- Fixed piston of an oil-locked seatpost, housing its release valve. Datum: the rod-side end.
- Runs in a 12 mm bore, sealed by a 9.5 × 1.5 O-ring and guided by a 12 × 10 × 4 ring.
- Rod: 8 mm, its shoulder landing 4 mm in on a ring from 7 to 7.55 mm across; then M7 × 0.75, and a 5.4 mm nose ending at 14.8 mm. An 8 × 1 O-ring seals the joint.
- Valve stem: 3 mm, sealed by a 3 × 1.5 O-ring just above the nose.
- Valve seat: a 7.08 mm ring, 2 mm thick, upper face at 24 mm. A cap, M8 × 0.75 with a 6.9 × 2.2 mm nose, holds it and stops 8.5 mm above it.
- Opened, the valve must pass oil from above the piston to the rod side.
- Pressure: 12 MPa above, about 3 below; 1150 N onto the rod.
- 20,000 a year.

The rod's shoulder touches only 6.3 mm², so 1150 N presses there at about 183 MPa. 6061-T6 yields near 275 MPa, so I take 7075-T6 for more margin. The piston is turned from bar from both ends and drilled across once.

The head is 11.9 mm across. Its O-ring groove has a 9.5 mm root, which squeezes the 1.5 mm ring by 17 %. The guide ring's groove lies above it, around the cap's thread, where about 1 mm of wall remains.

Below the O-ring the body narrows to 11.2 mm. Oil leaves the valve chamber through a 1.6 mm hole drilled right across at 20.2 mm and runs down past this narrower part. The gap there is 14.6 mm² against 4 mm² for the two openings, so the holes set the flow.

Inside, every bore steps down towards the stem's 3.1 mm guide. Rod, seals, seat and cap can therefore all go in from one end or the other.

The model, in FreeCAD:

```python
"""Piston."""

import FreeCAD as App
import Part
from FreeCAD import Vector

INNER_BORE = 12
GLAND, GLAND_W = 1.25, 2  # groove for a 1.5 mm O-ring
ROD_D = 8
ROD_THREAD = 7
PISTON_L, PISTON_HUB, HUB_L, PISTON_RING_X = 32.5, 11.2, 21.5, 23.8
GLIDE_X = 29
GLIDE_ROOT = 9.95
GLIDE_L = 4
ROD_SHOULDER, JOINT_X, JOINT_D, JOINT_W = 4, 2, 9.6, 1.4
STEM_D = 3
STEM_GLAND = 5.5
STEM_RING_X = 15.8
CHAMBER_X, CHAMBER_D, PORT_D, PORT_X = 18, 3.8, 1.6, 20.2
SEAT_X = 22
SEAT_L = 2
SEAT_D = 7
VALVE_CAP_THREAD = 8


def groove(x, width, d, root):
    """Profile points of a square groove centred on x."""
    return [(x - width / 2, d), (x - width / 2, root), (x + width / 2, root), (x + width / 2, d)]


def turned(profile):
    """The solid turned about the x axis from a profile of (x, diameter)."""
    points = [(profile[0][0], 0), *[(x, d / 2) for x, d in profile], (profile[-1][0], 0)]
    outline = Part.makePolygon([Vector(x, y, 0) for x, y in points + points[:1]])
    return Part.Face(outline).revolve(Vector(0, 0, 0), Vector(1, 0, 0), 360)


PISTON_D = INNER_BORE - 0.1
PISTON_RING_D = INNER_BORE - 2 * GLAND
PISTON_OUT = [(0, PISTON_HUB - 0.4), (0.2, PISTON_HUB), (HUB_L, PISTON_HUB), (HUB_L, PISTON_D), *groove(PISTON_RING_X, GLAND_W, PISTON_D, PISTON_RING_D),
              *groove(GLIDE_X, GLIDE_L + 0.2, PISTON_D, GLIDE_ROOT), (PISTON_L - 0.3, PISTON_D), (PISTON_L, PISTON_D - 0.6)]
PILOT_D, GUIDE_HOLE, ROD_CORE, VALVE_CAP_CORE = ROD_D + 0.1, STEM_D + 0.1, ROD_THREAD - 0.75, VALVE_CAP_THREAD - 0.75
SEAT_TOP = SEAT_X + SEAT_L
ROD_TAP, GLAND_X, GLAND_END, VALVE_CAP_TAP = 13.3, 14.5, STEM_RING_X + 1, SEAT_TOP + 1.2
PISTON_IN = [(0, PILOT_D), *groove(JOINT_X, JOINT_W, PILOT_D, JOINT_D), (ROD_SHOULDER, PILOT_D), (ROD_SHOULDER, ROD_THREAD), (ROD_TAP, ROD_THREAD), (ROD_TAP, ROD_CORE),
             (GLAND_X, ROD_CORE), (GLAND_X, STEM_GLAND), (GLAND_END, STEM_GLAND), (GLAND_END, GUIDE_HOLE), (CHAMBER_X, GUIDE_HOLE), (CHAMBER_X, CHAMBER_D),
             (SEAT_X, CHAMBER_D), (SEAT_X, SEAT_D), (SEAT_TOP, SEAT_D), (SEAT_TOP, VALVE_CAP_CORE), (VALVE_CAP_TAP, VALVE_CAP_CORE),
             (VALVE_CAP_TAP, VALVE_CAP_THREAD), (PISTON_L, VALVE_CAP_THREAD)]
blank = turned(PISTON_OUT).cut(turned(PISTON_IN))
port = Part.makeCylinder(PORT_D / 2, 2 * PISTON_D, Vector(PORT_X, 0, -PISTON_D))

result = blank.cut(port)
Part.show(result)
```
